Four identical studs hang under a 102 kg drone for its catapult. The carriage's fork and hooks need a round waist of 20 mm, 8 mm high, between flanges of 32 mm, with 14 mm overall below the mounting face. Above that face lies wood, drilled to suit the stud, and 44 mm up is the end of a steel nut, 16 mm across and threaded M6.

At launch a rear stud takes 3.75 kN sideways at mid-waist and 3 kN upward; a front one is pulled down by 2.5 kN on its lower flange. The studs see wet grass and are handled at every launch. Twelve a year are needed.

The carriage fixes the lower end; what is left is to carry its load into wood. I turn the stud from stainless 304 bar, which needs no coating for wet grass.

A 16 mm shank, the nut's own diameter, spreads the push over 16 × 44 mm: 5.3 MPa on average. It reaches right up to the nut, so the M6 bolt through the 6.6 mm bore clamps steel on steel and can be tightened without crushing the wood.

If the wood gripped only from 10 mm up, the shank would see 3.75 kN × 17 mm = 64 N m, or 163 MPa. The flanges are 3 mm thick. A hook on half the rim bends the lower one with about 160 MPa. Both bending stresses lie under the yield of about 205 MPa, but the bolt's clamping adds to the shank's, so the joint is still to be tested. The flanges' edges are chamfered 0.5 mm for hands and fork.

CAD program (build123d, mm):

```python
"""Catapult spool. The carriage's fork takes its waist and hooks over its lower flange; its shank bears on its nut, so that the bolt clamps steel on steel."""

from build123d import *

SHOE_Z = (312, 345)
SPOOL, SPOOL_NUT = (32, 14, 16, 20), (24, 2.5, 16, 14)  # flange, height, shank, waist; the nut's flange and its thickness, barrel and its length
KEEL_Z = 352
KEEL_T = 18
SPOOL_SHANK, SPOOL_RIM, SPOOL_BORE = KEEL_Z + KEEL_T - SPOOL_NUT[3] - SHOE_Z[0], 3, 6.6
SPOOL_CHAMFER = 0.5  # on both edges of each flange, for the hand and the carriage's fork

flange, height, shank, waist = SPOOL
with BuildPart() as spool:
    with BuildSketch(Plane.XZ):
        Polygon((SPOOL_BORE / 2, -height), (flange / 2, -height), (flange / 2, SPOOL_RIM - height), (waist / 2, SPOOL_RIM - height), (waist / 2, -SPOOL_RIM), (flange / 2, -SPOOL_RIM),
                (flange / 2, 0), (shank / 2, 0), (shank / 2, SPOOL_SHANK - 0.5), (shank / 2 - 0.5, SPOOL_SHANK), (SPOOL_BORE / 2, SPOOL_SHANK), align=None)
    revolve(axis=Axis.Z)
    chamfer(spool.edges().filter_by(GeomType.CIRCLE).group_by(SortBy.RADIUS)[-1], SPOOL_CHAMFER)

result = spool.part
```
